A link turns on the outside of a thin wooden arm. The pin that carries it is pushed through the arm from the inner side.

Datum: the arm's inner face, outward positive.

- Arm: 0 to 2.5, with a 2.9 mm hole in which the pin must hold fast.
- Link: 2.5 thick, with a 2.8 mm hole. It needs 0.5 mm of play on each side and must turn freely.
- Collar: bought, 4.8 across and 2.5 long, bore 1.9. It is pushed on by hand from outside and must not clamp the link.
- Body wall: 2.25 mm inside the arm. The pin passes along it without touching.
- Load: 33 N from the link, across the pin.
- Robot's full width: at most 120 mm; the arm's inner face is 31.25 from its middle.
- 60,000 a year, two for each robot.

Three diameters give each neighbour its own fit. The seat is 3 mm for the arm's 2.9 mm hole, the journal 2.5 mm for the link, and the tip 2 mm for the collar. Because they get smaller outward, the journal and tip pass through the arm without scraping its hole.

The journal ends 6 mm from the arm's inner face. The collar stops at that shoulder, which leaves 3.5 mm for a 2.5 mm link, so it cannot clamp. On the inner side the link has its 0.5 mm of play because the seat keeps its full diameter for only 2.2 mm, and the 0.3 mm cone at its end finishes flush with the arm's outer face. With a full seat through all 2.5 mm of the arm, the cone would stand 0.3 mm out, and the loaded link would meet it after 0.2 mm. The link's 33 N acts 1.75 mm outside the arm and gives 33 × 1.75 / 1.53 = 38 MPa, low for steel.

At 60,000 a year the pin is cold headed from C10C wire without cutting chips. The head is 4.5 mm across and only 0.8 mm high, so 1.45 mm remains to the wall. The pin is 12 mm long under the head, with a chamfered tip.

The part in FreeCAD (millimetres):

```python
"""Link pin. Three steps: a knurled seat in the arm, the link's journal, and a knurled tip for the collar. Only the seat touches the arm's hole."""

import FreeCAD as App
import Part
from FreeCAD import Vector

PLY = 2.5  # craft plywood: birch for the arm, basswood for the link
ROD_D = 2
LEAD_IN = 0.3
ARM_X = 31.25
ARM_OUT = ARM_X + PLY
LINK_PLAY = 0.5  # on each side
LINK_X = ARM_OUT + LINK_PLAY
PIN_L, PIN_HEAD_D, PIN_HEAD_H = 12, 4.5, 0.8
PIN_SEAT_D, JOURNAL_D = 3, 2.5  # in the arm and in the link; the journal's end is the collar's stop
COLLAR_X = LINK_X + PLY + LINK_PLAY

rod = Part.makeCylinder(ROD_D / 2, PIN_L)
rod = rod.makeChamfer(LEAD_IN, [max(rod.Edges, key=lambda e: e.CenterOfMass.z)])
journal = Part.makeCylinder(JOURNAL_D / 2, COLLAR_X - ARM_X)
seat = Part.makeCylinder(PIN_SEAT_D / 2, PLY - LEAD_IN)
# the cone ends flush with the arm, clear of the link
cone = Part.makeCone(PIN_SEAT_D / 2, JOURNAL_D / 2, LEAD_IN, Vector(0, 0, PLY - LEAD_IN))
head = Part.makeCylinder(PIN_HEAD_D / 2, PIN_HEAD_H, Vector(0, 0, -PIN_HEAD_H))
head = head.makeChamfer(LEAD_IN, [min(head.Edges, key=lambda e: e.CenterOfMass.z)])

result = rod.multiFuse([journal, seat, cone, head]).removeSplitter()
Part.show(result)
```
